In a camera's stabiliser, this link is turned by the roll motor and carries the tilt motor and one end of a bearing arm. The datum is the tilt axis (x) at the camera's middle, with y aft and z up. The roll motor's face is at y = 58.5 on an axis at x = -5, with a 9 mm pilot and two M2.5 threads 9.5 mm to either side. The tilt motor, 28 mm across, stands on x = -42.5 with a 12 mm pilot and three M2.5 screws on a 9.5 mm radius; a pin on its rotor reaches radius 15.7 mm at x = -29.6 and must stop at 45° up and 130° down. The bearing arm bolts on at x = 29, y = 56, z = ±4.4. The camera spans x = ±28, its hood x = ±29.5, and it sweeps 42 mm behind its axis, but at full down tilt the side of its hood runs from y = 47, z = -12 to y = 55, z = -20. Leads run from roll to tilt axis. At most 18.5 N; outdoors, 4,000 a year.

The link must hold two motor axes square to each other and hide the leads, so I die-cast it in A380, mill the roll motor's seat and drill the holes that matter.

A bar 5.5 mm thick runs behind the camera from y = 53, clear of the 42 mm sweep. It is 17 mm high, so at full down tilt the hood passes under it with about 7 mm to spare. Half of the 18.5 N on a 55 mm lever twists the bar with 0.5 N m, or about 4 MPa in its full section; stiffness, not strength, sets the section. It tapers toward the bearing arm, but its rear face must end up flat for the roll motor. Cast flat, that face would have no draft over 58 mm of the die's draw along x, and would drag in the die. So the casting has stock there, from 0.3 mm at the bearing arm to 1.3 mm at the can (1° of draft), and the face is milled back to y = 58.5 before the holes are drilled.

At the other end the bar turns forward into a hollow arm with 2 mm walls, a trough for the leads. It ends in a round can, 34 mm across, that surrounds the tilt motor. A groove in the can's rim gives the rotor's pin 175° of travel, so the stops need no extra part. The can is open at the back, with threads for a cap, so the leads can be threaded and plugged in after assembly.

The model, in CadQuery:

```python
"""Short yoke."""

import math
import cadquery as cq

TAP_PITCH = {2: 0.4, 2.5: 0.45, 3: 0.5, 4: 0.7, 6: 0.75}
M25_CLEAR = 2.9
X_IN = (-1, 0, 0)
FORWARD = (0, -1, 0)
DOWEL_D = 1.5


def sin(degrees):
    return math.sin(math.radians(degrees))


def cos(degrees):
    return math.cos(math.radians(degrees))


def tan(degrees):
    return math.tan(math.radians(degrees))


def circle_of(radius, count, start=0):
    return [(radius * cos(start + 360 * k / count), radius * sin(start + 360 * k / count)) for k in range(count)]


DRIVE_H = 14.5
FOOT_PILOT = 12
CUP_PILOT = 9
FOOT_SCREWS, ROTOR_SCREWS, WINDING_LEAD = circle_of(9.5, 3, 30), circle_of(9.5, 2), (0, 10)
STOP_ANGLE, STOP_Z, STOP_R = 30, 12.9, 15.7  # a dowel in the cup runs in a groove of the roll or tilt motor's can
CAN_D, CAN_BORE, CAN_MOUTH, CAN_FLOOR, CAN_BACK, CAN_TAB, CAN_PORT = 34, 29, 13.7, 2, -5.5, 22, 18
CAN_HOLES = [*((x, y, M25_CLEAR) for x, y in FOOT_SCREWS), (*WINDING_LEAD, 2.5), (0, 0, FOOT_PILOT)]
CAP_SCREWS = circle_of(12.2, 3, 90)[1:]
WIDE_REACH, WIDE_ASIDE = 53, 5
TILT_RANGE = [-45, 130]
CAMERA_HALF = 28
YOKE_BAR = 5.5
YOKE_H = 17
IDLER_X = 29
IDLER_SCREWS = (-4.4, 4.4)

TILT_DRIVE = cq.Plane(origin=(-CAMERA_HALF - DRIVE_H, 0, 0), xDir=(0, 0, -1), normal=(1, 0, 0))


def cap_holes(drive):
    return [(drive.toWorldCoords((x, y, CAN_BACK)), drive.zDir, 2.5, 7, 5) for x, y in CAP_SCREWS]


def yoke_holes(reach, aside):
    """Holes as (at, along, d, depth, tap); tap: depth of the thread."""
    back = reach + YOKE_BAR
    return [
        *(((x - aside, back, 0), FORWARD, M25_CLEAR, YOKE_BAR + 1.5, 0) for x, _ in ROTOR_SCREWS),
        ((-aside, back, 0), FORWARD, CUP_PILOT + 0.1, YOKE_BAR + 3, 0),
        *(((IDLER_X, back - 2.5, z), X_IN, 2.5, 8, 6) for z in IDLER_SCREWS),
        *cap_holes(TILT_DRIVE),
    ]


def oblong(sides, plane, height, inset=0):
    """The wire of a rounded oblong (x0, x1, y0, y1, radius) whose sides are moved in, all alike or each by its own amount."""
    x0, x1, y0, y1, r = sides
    below, right, above, left = inset if isinstance(inset, list) else [inset] * 4
    x0, x1, y0, y1 = x0 + left, x1 - right, y0 + below, y1 - above
    a, b, c, d = (
        max(r - (m + n) / 2, min(r, 0.4))
        for m, n in ((left, below), (below, right), (right, above), (above, left))
    )
    k = 1 - cos(45)  # from a corner to the middle of its arc, per radius
    return (
        cq.Workplane(plane)
        .workplane(offset=height)
        .moveTo(x0, y0 + a)
        .threePointArc((x0 + k * a, y0 + k * a), (x0 + a, y0))
        .lineTo(x1 - b, y0)
        .threePointArc((x1 - k * b, y0 + k * b), (x1, y0 + b))
        .lineTo(x1, y1 - c)
        .threePointArc((x1 - k * c, y1 - k * c), (x1 - c, y1))
        .lineTo(x0 + d, y1)
        .threePointArc((x0 + k * d, y1 - k * d), (x0, y1 - d))
        .close()
        .val()
    )


def stack(sides, levels, plane):
    """An outline lofted through (height, inset) levels."""
    wires = [oblong(sides, plane, z, inset) for z, inset in levels]
    return cq.Workplane(obj=cq.Solid.makeLoft(wires, True))


def pad(sides, start, end, draft, plane):
    """An outline extruded from start to end, narrowing by the draft."""
    return stack(sides, [(start, 0), (end, abs(end - start) * tan(draft))], plane)


def sector(profile, start, end, plane):
    """A (radius, z) outline revolved from one angle to another."""
    ring = (
        cq.Workplane("XZ")
        .polyline(profile)
        .close()
        .revolve(end - start, (0, 0, 0), (0, 1, 0))
        .rotate((0, 0, 0), (0, 0, 1), start)
    )
    return cq.Workplane(obj=ring.val().moved(cq.Location(plane)))


def peg(at, d, start, end, draft, plane):
    """A round boss or core pin, d across at its start, narrowing by the draft."""
    tip = d / 2 - abs(end - start) * tan(draft)
    foot = plane.toWorldCoords((at[0], at[1], start))
    along = plane.zDir * math.copysign(1, end - start)
    return cq.Workplane(obj=cq.Solid.makeCone(d / 2, tip, abs(end - start), foot, along))


def drill(body, holes):
    """Drilled and tapped holes; depth runs to the drill's point, threads stand at their major diameter."""
    for at, along, d, depth, tap in holes:
        r = (d - TAP_PITCH[d] if tap else d) / 2
        mouth = [(d / 2, -0.6), (d / 2, tap), (r, tap)] if tap else [(r, -0.6)]
        outline = [(0, -0.6), *mouth, (r, depth - r * tan(31)), (0, depth)]
        tool = cq.Workplane("XZ").polyline(outline).close().revolve(360, (0, 0, 0), (0, 1, 0))
        place = cq.Location(cq.Plane(origin=at, normal=along))
        body = body.cut(cq.Workplane(obj=tool.val().moved(place)))
    return body


ALONG_X = "YZ"  # sketches in (y, z), heights along +x


def can_outside(plane):
    """The housing of a roll or tilt motor, with a tab over the lead's way."""
    return (
        peg((0, 0), CAN_D, CAN_MOUTH, CAN_BACK, 1.2, plane)
        .union(pad((-4.4, 4.4, 10, CAN_TAB + 0.4, 3), CAN_MOUTH, CAN_BACK, 1.2, plane))
        .union(pad((-2.6, 2.6, -CAN_D / 2 - 0.1, -10, 0.5), CAN_MOUTH, CAN_MOUTH - 3.5, 0.8, plane))  # a flat land for the gate
    )


def can_inside(body, plane, turns):
    """turns: where the rotor's dowel stands at the two ends of its travel."""
    spare = math.degrees(math.asin(DOWEL_D / (CAN_BORE + 0.6)))
    groove = [(14, STOP_Z - 1.1), (STOP_R + 0.25, STOP_Z - 1.1), (STOP_R + 0.3, CAN_MOUTH + 0.1), (14, CAN_MOUTH + 0.1)]
    body = (
        body.cut(peg((0, 0), CAN_BORE + 0.7, CAN_MOUTH + 0.1, 0, 1.4, plane))
        .cut(sector(groove, min(turns) - spare, max(turns) + spare, plane))
        .cut(peg((0, 0), CAN_BORE, CAN_BACK - 0.1, -CAN_FLOOR, 3, plane))
    )
    for at in CAP_SCREWS:
        body = body.union(peg(at, 5.6, 0.1 - CAN_FLOOR, CAN_BACK, 3, plane))
    body = body.cut(pad((-2.2, 2.2, 12, CAN_PORT + 2.2, 2), CAN_BACK - 0.1, -CAN_FLOOR, 3, plane))
    for x, y, d in CAN_HOLES:
        body = body.cut(peg((x, y), d + 0.2, 0.2, -CAN_FLOOR - 0.2, 1, plane))
    return body


YOKE_FACE = -CAMERA_HALF - DRIVE_H + CAN_MOUTH
MILL_STOCK, MILL_DRAFT = 0.3, 1  # the bar's rear face is cast with stock and draft, then milled flat


def yoke_casting(reach):
    back, half = reach + YOKE_BAR, YOKE_H / 2
    proud = MILL_STOCK + (IDLER_X - YOKE_FACE) * tan(MILL_DRAFT)  # the stock at the can's end of the bar
    arm = stack(
        (10, back, -half, half, 2),
        [(YOKE_FACE, [0, -proud, 0, 0]), (YOKE_FACE - 7, 0.2), (YOKE_FACE - 16, [0.45, 8, 0.45, 0.45])],
        ALONG_X,
    )
    bar = stack(
        (reach, back, -half, half, 1),
        [(YOKE_FACE, [0, -proud, 0, 0]), (IDLER_X, [0.7, -MILL_STOCK, 0.7, 0.7])],
        ALONG_X,
    )
    pocket = stack(
        (17.1, reach - 0.5, 2 - half, half - 2, 1.5),
        [(YOKE_FACE + 0.1, 0), (YOKE_FACE - 7, 0.25), (YOKE_FACE - 14, [0.5, 5, 0.5, 0.5])],
        ALONG_X,
    )
    yoke = arm.union(bar).union(can_outside(TILT_DRIVE)).cut(pocket)
    yoke = can_inside(yoke, TILT_DRIVE, [STOP_ANGLE + 90 + turn for turn in TILT_RANGE])
    return yoke.cut(peg((0, CAN_PORT + 0.9), 2.8, 1, -CAN_FLOOR - 0.2, 2, TILT_DRIVE))


blank = yoke_casting(WIDE_REACH)
holes = yoke_holes(WIDE_REACH, WIDE_ASIDE)

# mills the rear face flat for the roll motor
mill = (
    cq.Workplane("XY")
    .box(IDLER_X + 1 - (YOKE_FACE - 8), 2, 2 * YOKE_H, centered=(False, False, True))
    .translate((YOKE_FACE - 8, WIDE_REACH + YOKE_BAR, 0))
)

result = drill(blank.cut(mill), holes)
```
